- Door through which a welder changes the wire spool, at the rear of an enclosure on a travelling carriage.
- Opening, from the enclosure's middle on the deck: a stile's edge at x = -115.5, a sill at z = 250, the roof's underside at z = 568, and the side's outer face at x = 141.5. Behind that last edge is a 24 mm lip.
- Two weld-on friction hinges of 1 N m each, with an upright axis at x = -114, 5 mm outside the panel's face. The door swings 140°.
- The carriage starts and brakes with up to 12 m/s², also with the door open.
- It opens without tools, by a gloved hand.
- 150 a year.

The friction hinges are the only catch, so the door must be light. As a flat 1.9 mm DC01 sheet it weighs 1.15 kg. Standing open at a right angle to the track, it pulls with 1.15 x 12 x 0.13 = 1.8 N m, and the hinges hold 2 N m. Thicker sheet would let it swing.

It is 254 by 314 mm, laser-cut. Gaps of 3 mm at the stile and sill and 1.5 mm under the roof leave room for the coating and for the hinges' welding. The free edge is flush with the side and shuts on its lip, so no stop is needed.

A slot of 100 by 30 mm serves as the handle. It takes a glove and leaves nothing standing out. The edges are broken by 0.3 mm, and the hinges are welded on before powder coating.

The part in CadQuery (millimetres):

```python
"""Spool door."""

import cadquery as cq

SHEET = 1.9
EDGE_BREAK = 0.3  # on the cut edges of panels and plates that are too big to tumble, and are dressed by hand before coating

TALL_W = 283
TALL_H = 570
SPOOL_AT = (50, 405)
SPOOL_HINGE = -114
SPOOL_SILL = 250
DOOR_GAP = 3

BACK_TOP = TALL_H - SHEET - 0.5


def spool_door_blank():
    """Shuts on the side's lip."""
    left, right = SPOOL_HINGE + DOOR_GAP / 2, TALL_W / 2
    bottom, top = SPOOL_SILL + DOOR_GAP, BACK_TOP - 1
    opening = cq.Workplane("XZ").center(40, SPOOL_AT[1]).slot2D(70 + 30, 30).extrude(-SHEET)
    return (
        cq.Workplane("XY", origin=(left, 0, bottom))
        .box(right - left, SHEET, top - bottom, centered=False)
        .edges("|Y")
        .fillet(3)
        .cut(opening)
    )


blank = spool_door_blank()

result = blank.faces("|Y").edges().chamfer(EDGE_BREAK)
```
